- Front of a robot's head shell: it holds visor, camera and both ears, and hangs on a bracket that also carries a lit face panel. Only its own weight and a guest's touch load it.
- Datum: centre of the neck's top, at the root of its raised seat, front -y, z up, mm.
- Bracket's front face at y -62; M4 screws from behind at (±45, z 22) and (±119, z 50).
- Face panel: 192 x 96, its front at y -76, middle at z 122.
- Visor rim, bonded in: 283 x 181, from z 38 to 219.
- Camera: Ø12 head, M10 barrel, at z 32, front at y -127.
- Ears: Ø84 seats at x ±155, z 94; boards held 5 off the seat by M3 screws at ±18 fore and aft; a lead to each.
- Back shell: M4 screws at (±141, z 86) and (±86, z 200).
- Neck's raised seat, 58 x 58, and leads behind it come up through the floor. The bracket's foot, 100 wide, lies on the seat at z 3.5, over the floor.
- 60 a year.

Visor, camera and ears must line up with one another, so one piece holds them all. That sets the seam: it lies 48 mm behind the ears' axis, just clear of their 42 mm radius.

The form is double curved and full of inner seats, at 60 a year: printed resin, 2.5 mm thick, painted.

Four 11 mm pillars run back to the bracket's face and take bonded M4 inserts, so the head goes on from the front and is screwed from behind. The seam has an inner flange, 11 mm deep from the outside, which stiffens the open edge, and four more inserts for the back shell.

Each ear seat is a flat pocket, 0.3 mm larger all round than the ear, on a thickened floor. Two small posts inside it hold the board off, and a 20 mm hole passes the lead. The visor opening is the rim's outline plus 0.15 mm for the bond. The camera's stepped hole sinks its head in a boss. The brief's z 32 is too near the visor: there the head touches the rim, its 12.5 mm hole breaks 0.4 mm into the visor opening, and only 0.6 mm is left over the barrel's hole. So the camera sits 2.5 mm lower than the brief has it, at z 29.5, with its front at y -125 to stay flush; that leaves 2.1 mm between the head's hole and the visor opening, and the boss whole, with a wall of 1.75 mm round the head's hole. The lead engineer is asked to agree to this place.

CAD program (CadQuery, mm):

```python
"""Helmet front. Here z counts from the ground under the robot: the datum on the neck's top lies at z = NECK_Z."""

import math
import cadquery as cq

WALL = 2.5  # of the figure's shells
BOND = 0.15  # bond line between shells, rims and lenses
SEAM = 0.3  # between shells that don't touch
CLEAR = {3: 3.4, 4: 4.5, 5: 5.5, 6: 6.6, 8: 9}  # clearance holes, ISO 273 medium
INSERT_L, INSERT_PLAY = {3: 6, 4: 8}, 0.1  # knurled brass inserts, bonded in
BOSS_D = 13  # round an M4 screw or insert
BOX = 30
NECK_Z = 1314
NECK_PLATE = (58, 58, 6)
HELMET = tuple((*row, 2, 2) for row in (
    (1311, 66, -58, 58), (1320, 103, -91, 89), (1337, 135, -119, 117), (1367, 159, -138, 136), (1415, 167, -145, 144), (1465, 159, -136, 136), (1498, 138, -117, 118),
    (1528, 104, -88, 90), (1549, 61, -52, 53), (1559, 18, -16, 16)))
HELMET_SPLIT, HELMET_FLANGE = 48, 11
HELMET_SCREWS = [(s * x, z) for s in (1, -1) for x, z in ((141, 1400), (86, 1514))]
VISOR_TOP, VISOR_TOP_R, VISOR_LOW, VISOR_LOW_R, VISOR_CORNER_R = 1524, 147, 1361, 380, 56
RIM_W = 9
CAMERA_Z, CAMERA_Y, CAMERA_D = 1343.5, -125, 12  # low enough to keep its boss whole under the visor's opening
CAMERA_L, CAMERA_HEAD, CAMERA_THREAD, CAMERA_SEAT = 30, 8, 10, 22
EAR_Z = 1408
EAR_X = 155
EAR_D = 84
EAR_FLOOR, EAR_BOSS_D = 7, 8
EAR_BOARD_Z = 5
EAR_SCREWS = 36
EAR_LEAD_HOLE = 20
BRACKET_Y = -62
BRACKET_W = 100
BRACKET_OUTLINE = [(BRACKET_W / 2, 1325), (58, 1327), (127, 1358), (127, 1372), (96, 1388), (96, 1484)]
BRACKET_SCREWS = [(s * x, z) for s in (1, -1) for x, z in ((45, 1336), (119, 1364))]


def eased(rows, count):
    """Rows at even steps, on curves that pass through the given ones and never overshoot them."""
    steps = [math.hypot(b[0] - a[0], max(abs(v - u) for u, v in zip(a[1:5], b[1:5]))) for a, b in zip(rows, rows[1:])]
    rates = [[(v - u) / h for u, v in zip(a, b)] for a, b, h in zip(rows, rows[1:], steps)]
    slopes = [rates[0], *([2 * p * q / (p + q) if p * q > 0 else 0 for p, q in zip(a, b)] for a, b in zip(rates, rates[1:])), rates[-1]]
    out = []
    for i in range(count):
        s, k = i * sum(steps) / (count - 1), 0
        while k < len(steps) - 1 and s > steps[k]:
            s, k = s - steps[k], k + 1
        t, h = s / steps[k], steps[k]
        out.append([(1 + 2 * t) * (1 - t) ** 2 * a + t * (1 - t) ** 2 * h * p + t * t * (3 - 2 * t) * b + t * t * (t - 1) * h * q
                    for a, b, p, q in zip(rows[k], rows[k + 1], slopes[k], slopes[k + 1])])
    return out


def ring(z, x0, x1, y0, y1, front, back, count=20):
    """Points round one row, from the back."""
    points = []
    for k in range(count):
        angle = 2 * math.pi * (k + 0.5) / count
        u, v = -math.sin(angle), math.cos(angle)
        full = back if v > 0 else front
        r = (abs(u) ** full + abs(v) ** full) ** (-1 / full)
        points.append(cq.Vector((x0 + x1 + r * u * (x1 - x0)) / 2, (y0 + y1 + r * v * (y1 - y0)) / 2, z))
    return points


def skin(rows, inset=0, count=24):
    """A smooth solid lofted through rows; with an inset, the room that a wall of that thickness leaves in it."""
    rows = [(row[0], -row[1], *row[1:]) for row in rows]
    rings, sections = [ring(*row) for row in eased(rows, count)], []
    for i, points in enumerate(rings):
        below, above = rings[max(i - 1, 0)], rings[min(i + 1, count - 1)]
        moved = [p - (points[(j + 1) % len(points)] - points[j - 1]).cross(above[j] - below[j]).normalized() * inset for j, p in enumerate(points)]
        if i in (0, count - 1):  # the ends stay flat
            level = sum(p.z for p in moved) / len(moved)
            moved = [cq.Vector(p.x, p.y, level) for p in moved]
        edge = cq.Edge.makeSpline(moved, periodic=True, parameters=list(range(len(moved) + 1)))
        sections.append(cq.Wire.assembleEdges([edge]))
    return cq.Workplane(obj=cq.Solid.makeLoft(sections))


def forward(y, points, d, length):
    """Cylinders that run forward from y, at points (x, z)."""
    return cq.Workplane("XZ", origin=(0, y, 0)).pushPoints(points).circle(d / 2).extrude(length)


def at_ears(x, d, length, ys=(0,)):
    """Cylinders that run outward from x, on both sides of the head."""
    right = cq.Workplane("YZ", origin=(x, 0, 0)).pushPoints([(y, EAR_Z) for y in ys]).circle(d / 2).extrude(length)
    return right.mirror("YZ", union=True)


PORT_PLAY = 0.5


def visor_outline(grow=0):
    """A high arc over a shallow one, with round corners."""
    return (
        cq.Sketch()
        .push([(0, VISOR_TOP - VISOR_TOP_R)])
        .circle(VISOR_TOP_R + grow)
        .reset()
        .push([(0, VISOR_LOW + VISOR_LOW_R)])
        .circle(VISOR_LOW_R + grow, mode="i")
        .reset()
        .vertices()
        .fillet(VISOR_CORNER_R + grow)
        .reset()
    )


def visor_prism(grow=0, start=0):
    return cq.Workplane("XZ", origin=(0, start, 0)).placeSketch(visor_outline(grow)).extrude(200)


def helmet_half():
    """The front, with a flange and bosses at the seam, and an opening for the neck."""
    floor = NECK_Z + SEAM
    flange_z = BRACKET_OUTLINE[1][1] + 8
    flange = (
        cq.Workplane("XY", origin=(0, HELMET_SPLIT, flange_z))
        .box(400, 2 * WALL, EAR_Z + 170 - flange_z, centered=(True, True, False))
    )
    room = (
        skin(HELMET, WALL)
        .cut(flange)
        .union(skin(HELMET, HELMET_FLANGE))
        .intersect(cq.Workplane("XY", origin=(0, 0, floor + WALL)).box(400, 400, 400, centered=(True, True, False)))
        .cut(forward(HELMET_SPLIT, HELMET_SCREWS, BOSS_D, 14))
        .cut(forward(BRACKET_Y, BRACKET_SCREWS, 11, 100))
        .cut(forward(CAMERA_Y + CAMERA_SEAT, [(0, CAMERA_Z)], CAMERA_D + 4, 100))
        .cut(at_ears(EAR_X - EAR_FLOOR, EAR_D + 4, BOX))
    )
    neck = (
        cq.Workplane("XY", origin=(0, 11, floor))
        .box(NECK_PLATE[0] + 2, NECK_PLATE[1] + 24, 4 * WALL)
        .edges("|Z")
        .fillet(7)
    )
    return (
        skin(HELMET)
        .intersect(cq.Workplane("XY", origin=(0, HELMET_SPLIT - 400, floor)).box(400, 400, 400, centered=(True, False, False)))
        .cut(room)
        .cut(neck)
        .cut(forward(HELMET_SPLIT, HELMET_SCREWS, 4 + 1 + INSERT_PLAY, INSERT_L[4] + 2))
    )


ear_x = EAR_X - SEAM
ear_screws = (-EAR_SCREWS / 2, EAR_SCREWS / 2)

front = (
    helmet_half()
    .cut(visor_prism(RIM_W + BOND, BRACKET_Y + 8))
    .cut(forward(BRACKET_Y, BRACKET_SCREWS, 4 + 1 + INSERT_PLAY, INSERT_L[4] + 2))
    .cut(forward(CAMERA_Y + CAMERA_HEAD, [(0, CAMERA_Z)], CAMERA_D + PORT_PLAY, 2 * CAMERA_HEAD))
    .cut(forward(CAMERA_Y + CAMERA_L, [(0, CAMERA_Z)], CAMERA_THREAD + PORT_PLAY, 2 * CAMERA_L))
    .cut(at_ears(ear_x, EAR_D + 2 * SEAM, BOX))
    .cut(at_ears(ear_x - BOX / 2, EAR_LEAD_HOLE, BOX))
    .union(at_ears(ear_x, EAR_BOSS_D - 1, SEAM + EAR_BOARD_Z, ear_screws))  # under the ear's board
    .cut(at_ears(ear_x - BOX / 2, CLEAR[3], BOX, ear_screws))
)

result = front
```
